- Carries the strapped battery and payload of a hexacopter, above the hub's upper plate.
- It stands on ten M3 standoffs, 5 mm high. From the hub's centre, with x towards the nose, they are at (±53.5, ±34), (0, ±34) and (±53.5, ±98).
- Straps are 25 mm wide and pass through the deck.
- A 2 mm hexagon key must reach screws below it without the deck coming off: four on a 30.5 mm square at the centre, and four at (±15.5, ±87.5).
- Load: 5 kg strapped on; at full thrust it can press with up to 210 N.
- Propeller tips sweep to within 198 mm of the centre.
- Dry outdoor use; 100 a year.

The straps hold the load between the rows of standoffs at y ±34, so the six supports there take nearly all of the 210 N, about 35 N each on average and more on the middle ones. Spread over the 68 mm between these rows, it bends the sheet with 210 x 68 / 8 = 1785 N mm. Beside the two windows there, 66 mm of the width is left; 2 mm thick, it sees 1785 / (66 x 2² / 6), about 41 MPa on average, against some 100 MPa that phenolic laminate bears in bending. So a flat 2 mm sheet of it is chosen and routed to shape. How far it sags under a real battery is to be tested.

The deck is 120 mm wide and 201 mm long, with ears at the corners and a tab in the middle of each end that reach 3 mm further. Without the ears, the end screws at y 98 would have 0.9 mm of laminate left beyond their 3.2 mm holes; with them it is 3.9 mm. Its furthest corner lies within 120 mm of the centre, well inside the propeller tips.

Four slots of 30 x 4.5 mm take the straps. They lie between the standoffs, so a strap passes underneath without touching one. Eight 5 mm holes let the key through. Six windows of 27 x 24 mm remove about a sixth of the sheet's area, between the rows of supports.

The part in build123d (millimetres):

```python
"""Deck. Battery deck; the straps pass through its slots."""

from build123d import *

PLATE_T = 2
M3_CLOSE = 3.2
CUT_CORNER = 2
STACK_PITCH = 30.5  # flight controller, 30.5 x 30.5 M3
DECK_W, DECK_L = 120, 201
DECK_LOBE, DECK_TAB_HALF, DECK_EAR_X = 3, 15, 46
DECK_SCREW_X, DECK_SCREW_Y, DECK_END_SCREW_Y = 53.5, 34, 98
WINDOW_W, WINDOW_L, WINDOW_X, WINDOW_STEP = 27, 24, 33.5, 68
SLOT_L, SLOT_W, SLOT_X = 30, 4.5, 31.5
KEY_HOLE = 5  # a key reaches the screws below
DECK_TAB_HOLE_Y = 97.5
BOLT_PITCH = 31
INNER_BOLT_R = 87.5


def square(x, pitch):
    return [(x + i * pitch / 2, j * pitch / 2) for i in (-1, 1) for j in (-1, 1)]


def quartered(quarter):
    """A whole outline, anticlockwise, from the corners (x, y, radius) of its first quadrant."""
    half = quarter + [(-x, y, r) for x, y, r in reversed(quarter)]
    return half + [(x, -y, r) for x, y, r in reversed(half)]


DECK_SCREWS = [(i * DECK_SCREW_X, j * DECK_SCREW_Y) for i in (-1, 0, 1) for j in (-1, 1)]
DECK_SCREWS += [(i * DECK_SCREW_X, j * DECK_END_SCREW_Y) for i in (-1, 1) for j in (-1, 1)]
DECK_CORNERS = quartered([
    (DECK_W / 2, DECK_L / 2 + DECK_LOBE, 5),
    (DECK_EAR_X + DECK_LOBE, DECK_L / 2 + DECK_LOBE, CUT_CORNER),
    (DECK_EAR_X, DECK_L / 2, CUT_CORNER),
    (DECK_TAB_HALF + DECK_LOBE, DECK_L / 2, CUT_CORNER),
    (DECK_TAB_HALF, DECK_L / 2 + DECK_LOBE, CUT_CORNER),
])
DECK_HOLES = {
    M3_CLOSE: DECK_SCREWS + [(0, s * DECK_TAB_HOLE_Y) for s in (-1, 1)],
    KEY_HOLE: square(0, STACK_PITCH) + [(i * BOLT_PITCH / 2, j * INNER_BOLT_R) for i in (-1, 1) for j in (-1, 1)],
}
WINDOWS = [(i * WINDOW_X, k * WINDOW_STEP) for i in (-1, 1) for k in (-1, 0, 1)]
SLOTS = [(i * SLOT_X, j * DECK_SCREW_Y) for i in (-1, 1) for j in (-1, 1)]


def rounded_outline(corners):
    """A polygon whose corners (x, y, radius) are rounded."""
    with BuildSketch(mode=Mode.PRIVATE) as outline:
        Polygon(*[c[:2] for c in corners], align=None)
        for x, y, radius in corners:
            if radius:
                fillet(outline.vertices().sort_by_distance((x, y, 0))[0], radius)
    return outline.sketch


outline = rounded_outline(DECK_CORNERS)
with BuildPart() as deck:
    with BuildSketch():
        add(outline)
        for d, places in DECK_HOLES.items():
            with Locations(*places):
                Circle(d / 2, mode=Mode.SUBTRACT)
        with Locations(*WINDOWS):
            RectangleRounded(WINDOW_W, WINDOW_L, CUT_CORNER, mode=Mode.SUBTRACT)
        with Locations(*SLOTS):
            SlotOverall(SLOT_L, SLOT_W, mode=Mode.SUBTRACT)
    extrude(amount=PLATE_T)

result = deck.part
```
